A coil spring, 7.7 mm outside and of 1 mm wire, pushes a sliding shaft forward inside the turning sleeve of a nutrunner; this part seats the spring's rear end and keeps it from buckling. Measured forward from that seat, the spring is 134 mm long at rest and 84 mm when pressed in, and it lies in an 8 mm bore of the shaft, whose rear end stands 50 mm ahead at rest and lands on this part at full travel. The sleeve has a six-groove spline, 11 mm across the tips and 14 mm across its 3 mm wide grooves, with a retaining ring of 9 mm bore 2.5 mm behind the seat; the load is 38 N and an occasional knock, in grease, and 800 are needed a year.

At rest, 50 mm of the spring lies bare between shaft and seat, and a spring this slender would buckle there. A pin inside it is the simplest guide. It is 5.3 mm thick, which leaves 0.2 mm a side in the 5.7 mm coil, and 55 mm long, so it always reaches at least 5 mm into the shaft's bore.

The head is a hexagon 10.5 mm across flats and 2.5 mm thick, filling the space in front of the ring. Its corners measure 12.1 mm and stand in the sleeve's six grooves, so the guide turns with the sleeve. Its flats clear the 11 mm tips by about 0.2 mm.

It is turned from round bar and the head's six flats are milled, since hexagon bar is not stocked in 10.5 mm. The stresses are low, so free-cutting steel will do. The long pin needs the tailstock while it is turned. A 0.3 mm chamfer leads its tip into the spring.

The model, in build123d:

```python
"""Spring guide. Z = 0 is the pin's tip and Z runs to the rear, so the spring's seat is at Z = 55.
Stations are counted to the rear from the nutrunner's mounting face, which lies 10 mm behind that seat."""

import math
from collections import namedtuple
from build123d import *

BREAK = 0.3
SPLINES = 6
TRAVEL = 50
SHAFT_REAR = -60
SPRING_SEAT = SHAFT_REAR + TRAVEL
GUIDE_D, GUIDE_LENGTH, GUIDE_FLATS, GUIDE_HEAD = 5.3, 55, 10.5, 2.5
GUIDE_REAR = SPRING_SEAT + GUIDE_HEAD
Profile = namedtuple("Profile", "origin outside inside grooves recesses")


def chamfered(corners, before, after):
    """Corners (diameter, z), with those that name a chamfer cut in two."""
    path, points = [before, *corners, after], []
    for a, b, c in zip(path, path[1:], path[2:]):
        if len(b) == 2:
            points.append(b)
            continue
        for near in (a, c):
            share = b[2] / math.hypot((near[0] - b[0]) / 2, near[1] - b[1])
            points.append((b[0] + (near[0] - b[0]) * share, b[1] + (near[1] - b[1]) * share))
    return points


def profile(outside, inside=None, grooves=(), recesses=()):
    """A round piece, measured from its own front face. Corners are (diameter, station[, chamfer]), front to rear;
    grooves outside are (diameter, station, width[, radius]), and recesses inside (diameter, station, width)."""
    origin = outside[0][1]
    inside = inside or [(0, origin), (0, outside[-1][1])]
    own = lambda rows: [(d, z - origin, *rest) for d, z, *rest in rows]
    return Profile(origin, own(chamfered(outside, inside[0], inside[-1])), own(chamfered(inside, outside[0], outside[-1])), own(grooves), own(recesses))


def half_section(piece):
    """The sketch that is revolved about Z."""
    rim = max(d for d, _ in piece.outside)
    with BuildSketch(Plane.XZ) as section:
        with BuildLine():
            Polyline([(d / 2, z) for d, z in piece.outside + piece.inside[::-1]], close=True)
        make_face()
        for d, z, width, *radius in piece.grooves:
            with Locations((d / 2, z)):
                if radius and 2 * radius[0] == width:
                    SlotOverall(rim, width, align=(Align.MIN, Align.MIN), mode=Mode.SUBTRACT)
                elif radius:
                    RectangleRounded(rim, width, radius[0], align=(Align.MIN, Align.MIN), mode=Mode.SUBTRACT)
                else:
                    Rectangle(rim, width, align=(Align.MIN, Align.MIN), mode=Mode.SUBTRACT)
        for d, z, width in piece.recesses:
            with Locations((0, z)):
                Rectangle(d / 2, width, align=(Align.MIN, Align.MIN), mode=Mode.SUBTRACT)
    return section.sketch


GUIDE_CORNERS = GUIDE_FLATS + 2
SPRING_GUIDE = profile([(GUIDE_D, SPRING_SEAT - GUIDE_LENGTH, BREAK), (GUIDE_D, SPRING_SEAT), (GUIDE_CORNERS, SPRING_SEAT), (GUIDE_CORNERS, GUIDE_REAR)])

with BuildPart() as guide:
    with BuildSketch():
        RegularPolygon(GUIDE_FLATS / 2, SPLINES, major_radius=False)
    extrude(amount=GUIDE_LENGTH + GUIDE_HEAD)
    revolve(half_section(SPRING_GUIDE), Axis.Z, mode=Mode.INTERSECT)

result = guide.part
```
